- Carries the rear bearings of a rice machine's drive; a second plate stands 30 mm in front.
- Datum: x from the centre line, z from the bench.
- Bearings, 5 wide, fitted from the front, shafts passing through: 16 outside at (±34, 162), (±51, 208.64), (18, 194.25); 19 at (±24, 112); 24 at (24, 79).
- 8 mm spigots: spacers (±64, 100), (±64, 150); gear studs (10.66, 148.65), (−7.10, 172.83), (−18, 194.25); cable bush (−51, 65).
- Behind it: motor mount, M4 at (24 ± 18, 79 ± 13.5), 3 mm dowels (24 ± 19.5, 79); bearing block, M4 (−24 ± 17, 71), dowels (−41, 81), (−7, 61); sensor, M3 (43.5, 112 ± 9); bracket, M4 (64, 66).
- Stands on rails at x ±71.8, z 38.2; carries a roof at z 230, screws at x ±28.
- A belt and leads cross beneath, under z 50.
- Worst load: 800 N at (±24, 112), in a jam.
- 300 a year.

Eight bearings must line up with those in the front plate, so their seats belong in one piece and one set-up. I mill it from 8 mm 6061 aluminium and bore every seat from the front: 5 mm deep for the bearing, then a way 2 mm smaller. That leaves a 3 mm shoulder behind each outer ring.

Even 800 N on a 19 mm seat is only 800 / (19 × 4.2) = 10 MPa, so stiffness and thread length set the thickness, not strength. Spigot holes are reamed through with a lead-in at both faces. Threads and dowel holes for the parts behind also go right through.

Below z 54 the plate becomes an arch on two legs, 11 mm wide, which lets the belt and leads pass between them. M4 holes are tapped into the feet and the top edge, 10 and 8 mm deep, in the middle of the thickness. There is also a 102 × 13 mm window above the forming shafts.

CAD program (FreeCAD, mm):

```python
"""Rear bearing plate.

Drawn in the front view: x runs from the centre line, and y is the height from the bench, the brief's z.
Here z is the thickness: z = 0 is the back face, z = REAR_T the front.
"""

import FreeCAD as App
import Part
from FreeCAD import Vector
from math import acos, atan2, cos, dist, pi, radians, sin, sqrt, tan

WIDTH = 170
SHEET = 1.2
WALL = 4
HALF = WIDTH / 2 - SHEET
INNER = HALF - WALL
FOOT_H = 22
FLOOR = FOOT_H + SHEET
TABLE_Y = -3
REAR_T = 8
PLATE_TOP = 230
ARCH_Z = 54
LEG_W = 11
PLATE_HEAD = [(72, 179, 6), (64, 188, 8), (64, 221, 8), (38, PLATE_TOP, 8), (21, PLATE_TOP, 3), (14, 209, 6)]
REAR_WINDOW = [(51, 127, 5.5), (51, 140, 5.5)]
RAIL_W, RAIL_H = 16, 15
RAIL_X, RAIL_TOP = INNER - RAIL_W / 2, FLOOR + RAIL_H
SPACERS = [(side * 64, z) for z in (100, 150) for side in (1, -1)]
BRACKET_SCREW = (SPACERS[0][0], 66)
SPIGOT_D = 8
ROOF_SCREW_X = 28
PIN_D = 3
MODULE = 1
FORM_TEETH, PINION_TEETH, FEED_TEETH, RELAY_TEETH = 48, 18, 36, 30
BELT_PITCH = 2
LARGE_TEETH, SMALL_TEETH, BELT_L = 60, 40, 410
SMALL = (8, 16, 5, 14, 7.6, 1.5, 0.8)          # bearing 688, DIN 471 8
LARGE = (10, 19, 5, 17, 9.6, 1.8, 1)           # bearing 6800, DIN 471 10
PINION_REAR = (15, 24, 5, 22)
EASY = 0.01
LEAD_IN = 0.5


def meeting(a, from_a, b, from_b):
    """The axis that lies so far from a and from b, to the left of the line between them."""
    span = dist(a, b)
    angle = atan2(b[1] - a[1], b[0] - a[0]) + acos((span**2 + from_a**2 - from_b**2) / (2 * span * from_a))
    return a[0] + from_a * cos(angle), a[1] + from_a * sin(angle)


BELT_STRAIGHT, BELT_STEP = BELT_L - BELT_PITCH * (LARGE_TEETH + SMALL_TEETH) / 2, BELT_PITCH * (LARGE_TEETH - SMALL_TEETH) / pi
BELT_SPAN = (BELT_STRAIGHT + sqrt(BELT_STRAIGHT**2 - 2 * BELT_STEP**2)) / 4
FEED_MESH = MODULE * FEED_TEETH
FORM_Z, LOWER_X, LOWER_Z, UPPER_X = 112, 34, 162, 51
CLUTCH_X, FORM_X = FEED_MESH / 2, MODULE * FORM_TEETH / 2
CLUTCH_Z = LOWER_Z + sqrt(FEED_MESH**2 - (LOWER_X - CLUTCH_X) ** 2)
UPPER_Z = CLUTCH_Z + sqrt(FEED_MESH**2 - (UPPER_X - CLUTCH_X) ** 2)
CLUTCH, IDLER = (CLUTCH_X, CLUTCH_Z), (-CLUTCH_X, CLUTCH_Z)
FORMING = [(FORM_X, FORM_Z), (-FORM_X, FORM_Z)]
FEED = [(LOWER_X, LOWER_Z), (-LOWER_X, LOWER_Z), (UPPER_X, UPPER_Z), (-UPPER_X, UPPER_Z)]
MOTOR = (FORM_X, FORM_Z - MODULE * (FORM_TEETH + PINION_TEETH) / 2)
RELAY_MESH, RELAY_ANGLE = MODULE * (FORM_TEETH + RELAY_TEETH) / 2, 110
FIRST_RELAY = (FORM_X + RELAY_MESH * cos(radians(RELAY_ANGLE)), FORM_Z + RELAY_MESH * sin(radians(RELAY_ANGLE)))
RELAYS = [FIRST_RELAY, meeting(FIRST_RELAY, MODULE * RELAY_TEETH, CLUTCH, MODULE * (RELAY_TEETH + FEED_TEETH) / 2)]
UPRIGHT = (-FORM_X, TABLE_Y + sqrt(BELT_SPAN**2 - FORM_X**2))
DISC_D = 28
BLOCK_SCREWS, BLOCK_DOWELS = [(17, 17), (-17, 17)], [(-17, 27), (17, 7)]    # across, up
MOUNT_SCREWS, MOUNT_DOWELS = [(sx * 18, sy * 13.5) for sx in (1, -1) for sy in (1, -1)], [(19.5, 0), (-19.5, 0)]
EYE = (-51, 65)
FORK_X = FORM_X + DISC_D / 2 + 5.5                               # roller sensor
FORK_SCREWS = [(FORK_X, FORM_Z + side * 9) for side in (1, -1)]
PITCH = {3: 0.5, 4: 0.7, 5: 0.8, 6: 1, 12: 1}


def rounded(*corners):
    """A polygon of corners (x, y) or (x, y, radius)."""
    points = [Vector(c[0], c[1], 0) for c in corners]
    edges, ends = [], []
    for i, corner in enumerate(corners):
        point = points[i]
        if len(corner) == 2:
            ends.append((point, None, point))
            continue
        radius = corner[2]
        back = (points[i - 1] - point).normalize()
        ahead = (points[(i + 1) % len(points)] - point).normalize()
        half = back.getAngle(ahead) / 2
        reach = radius / tan(half)
        middle = point + (back + ahead).normalize() * (radius / sin(half) - radius)
        ends.append((point + back * reach, middle, point + ahead * reach))
    for i, (start, middle, end) in enumerate(ends):
        if middle is not None:
            edges.append(Part.Arc(start, middle, end).toShape())
        edges.append(Part.LineSegment(end, ends[(i + 1) % len(ends)][0]).toShape())
    return Part.Face(Part.Wire(edges))


def symmetric(*corners):
    """The same, from its right half."""
    return rounded(*corners, *[(-c[0], *c[1:]) for c in reversed(corners)])


def half_section(*corners):
    """The section of a turned piece, from corners (diameter, z)."""
    points = [Vector(d / 2, 0, z) for d, z in corners]
    return Part.Face(Part.makePolygon(points + points[:1]))


def tapped(d, depth):
    """Corners of a blind tapped hole from its mouth inward: thread, tap drill and point."""
    core, bottom = d - PITCH[d], depth + 2 * PITCH[d]
    return (d, 0), (d, depth), (core, depth), (core, bottom), (0, bottom + 0.3 * core)


def tapped_hole(d, depth):
    return half_section((0, 0), *tapped(d, depth)).revolve(Vector(0, 0, 0), Vector(0, 0, 1), 360)


def seat(d, length, depth=0, through=0):
    """A bore from z = 0 upward with a lead-in at each end; it may narrow at a shoulder."""
    shoulder, far = ((d, depth), (through, depth)) if through else (), through or d
    section = half_section((0, 0), (d + 2 * LEAD_IN, 0), (d, LEAD_IN), *shoulder, (far, length - LEAD_IN), (far + 2 * LEAD_IN, length), (0, length))
    return section.revolve(Vector(0, 0, 0), Vector(0, 0, 1), 360)


def into(origin, direction):
    """The place of a cutter or a fastener whose z points that way."""
    return App.Placement(Vector(*origin), App.Rotation(Vector(0, 0, 1), Vector(*direction)))


def about(centre, places):
    return [(centre[0] + x, centre[1] + y) for x, y in places]


BLOCK_AT = (UPRIGHT[0], ARCH_Z)
REAR_SPIGOTS = SPACERS + RELAYS + [IDLER, EYE]
REAR_DOWELS = about(BLOCK_AT, BLOCK_DOWELS) + about(MOTOR, MOUNT_DOWELS)
REAR_THREADS = ((about(BLOCK_AT, BLOCK_SCREWS) + about(MOTOR, MOUNT_SCREWS) + [BRACKET_SCREW], 4), (FORK_SCREWS, 3))

outer, inner = RAIL_X + LEG_W / 2, RAIL_X - LEG_W / 2
profile = symmetric((inner - 6, ARCH_Z, 6), (inner, ARCH_Z - 8, 6), (inner, RAIL_TOP), (outer, RAIL_TOP), (outer, ARCH_Z - 4, 4), (72, ARCH_Z + 1, 6), *PLATE_HEAD)
plate = profile.extrude(Vector(0, 0, REAR_T))

cutters = [symmetric(*REAR_WINDOW).extrude(Vector(0, 0, REAR_T))]
for places, size in ((FEED + [CLUTCH], SMALL), (FORMING, LARGE), ([MOTOR], PINION_REAR)):
    bore = seat(size[1] + EASY, REAR_T, *size[2:4])
    for p in places:
        cutters.append(bore.transformed(into((*p, REAR_T), (0, 0, -1)).toMatrix()))
for x, y in REAR_SPIGOTS:
    cutters.append(seat(SPIGOT_D, REAR_T).translated(Vector(x, y, 0)))
for places, d in (*REAR_THREADS, (REAR_DOWELS, PIN_D)):
    for x, y in places:
        cutters.append(Part.makeCylinder(d / 2, REAR_T + 2, Vector(x, y, -1)))
for x, z, way, depth in ((ROOF_SCREW_X, PLATE_TOP, -1, 8), (RAIL_X, RAIL_TOP, 1, 10)):
    for s in (1, -1):
        cutters.append(tapped_hole(4, depth).transformed(into((s * x, z, REAR_T / 2), (0, way, 0)).toMatrix()))

result = plate.cut(cutters)
Part.show(result)
```
